Two toothed-belt pulleys, one on a motor at 1,350 turns a minute and one on a gear shaft at 525, have to be kept from sliding off their 19 mm shafts, and the same part should serve both, 1,200 a year. From the outer face of the pulley's hub, which is 30 mm across on one and 36 mm on the other, the shaft's end lies 0.5 mm inward with an M6 thread in its centre, and a fixed sheet lid lies 4.5 mm outward; the hub's keyway is open at this face and its corners reach 12.6 mm from the axis. The belt turns the pulleys through their keys and runs dry indoors, so the part carries only the clamping force along the shaft.

Only 4.5 mm separate the hub from the lid, and that decides the shape. An M6 button head is 3.3 mm high and would leave less than 1.2 mm for a washer. A countersunk screw sits flush instead, so the washer can be 3.5 mm thick and still clear the lid by 1 mm.

The screw's head is about 3.7 mm deep. It reaches 0.2 mm past the washer into the 0.5 mm gap before the shaft's end, so it clamps the pulley and doesn't land on the shaft. The hole is 7.2 mm, with a 90° countersink of 13.44 mm.

At 28 mm across, the washer stays inside the smaller hub of 30 mm. With its 0.5 mm chamfers it still bears out to a radius of 13.5 mm, past the keyway's 12.6 mm, so its rim rests on the hub all round.

It is a plain round part, turned from C45 bar. Blackening is enough protection in a dry case.

The part in build123d (millimetres):

```python
"""End washer. Its countersunk face, toward the lid, lies on z = 0, and the hub's outer face on z = -3.5."""

from build123d import *

PULLEY_EDGE = 0.5
END_WASHER_D, END_WASHER_T, END_WASHER_BORE, SUNK_HEAD_D = 28, 3.5, 7.2, 13.44


def outline(*points, plane=Plane.XZ):
    """A closed profile; on XZ it is (radius, height), to be revolved. A third number rounds that corner."""
    with BuildSketch(plane) as profile:
        with BuildLine():
            Polyline(*[point[:2] for point in points], close=True)
        make_face()
        for u, v, radius in (point for point in points if len(point) == 3):
            fillet(profile.vertices().sort_by_distance((u, v, 0))[0], radius)
    return profile.sketch


def ring(bore, d, low, high, edge=0, lead_in=0):
    """The profile of a ring, with chamfers outside and in the bore."""
    rim = [(d / 2 - edge, low), (d / 2, low + edge), (d / 2, high - edge), (d / 2 - edge, high)] if edge else [(d / 2, low), (d / 2, high)]
    hole = [(bore / 2 + lead_in, high), (bore / 2, high - lead_in), (bore / 2, low + lead_in), (bore / 2 + lead_in, low)] if lead_in else [(bore / 2, high), (bore / 2, low)]
    return outline(*rim, *hole)


with BuildPart() as washer:
    revolve(ring(0, END_WASHER_D, -END_WASHER_T, 0, PULLEY_EDGE), Axis.Z)
    CounterSinkHole(END_WASHER_BORE / 2, SUNK_HEAD_D / 2, counter_sink_angle=90)

result = washer.part
```
